Four wheel-end joints of a sweeping robot share this piece, 1,200 a year, each under an M16 lock nut 24 mm across flats that may clamp with 20 kN. At two of them it presses on the inner ring of a sealed ball bearing, 25 mm bore and about 33.6 mm over the ring, without touching the seal; at the other two it bears on a steel fork leg, across an open slot 18.3 mm wide. Salt and wet grit reach all four.

The nut is narrower than the bearing's bore, so on its own it would miss the ring it has to clamp. A standard M16 washer, 3 mm thick, is thin for that bridge.

I turn a ring 33 mm across, just inside the bearing's inner ring, with a 16.5 mm bore. At 6 mm thick it carries the force from the nut out to the ring without dishing. On the fork the same diameter reaches well past the slot: about 260 mm² of contact remains, so 20 kN presses with some 77 MPa, which mild steel bears.

Both faces come off one lathe setting and part-off, with 0.5 mm chamfers on the edges. Zinc plating protects it from wet grit. One size for all four places leaves nothing to mix up in a repair.

The part in CadQuery (millimetres):

```python
"""Axle washer."""

import cadquery as cq

AXLE_WASHER = dict(out=(33, 6), bore=(16.5, 6))
BREAK = 0.5  # lead-in chamfers


def make_axle_washer():
    d, length = AXLE_WASHER["out"]
    bore, _ = AXLE_WASHER["bore"]
    return (
        cq.Workplane("XY")
        .circle(d / 2)
        .circle(bore / 2)
        .extrude(length)
        .edges("%CIRCLE")
        .chamfer(BREAK)
    )


result = make_axle_washer()
```
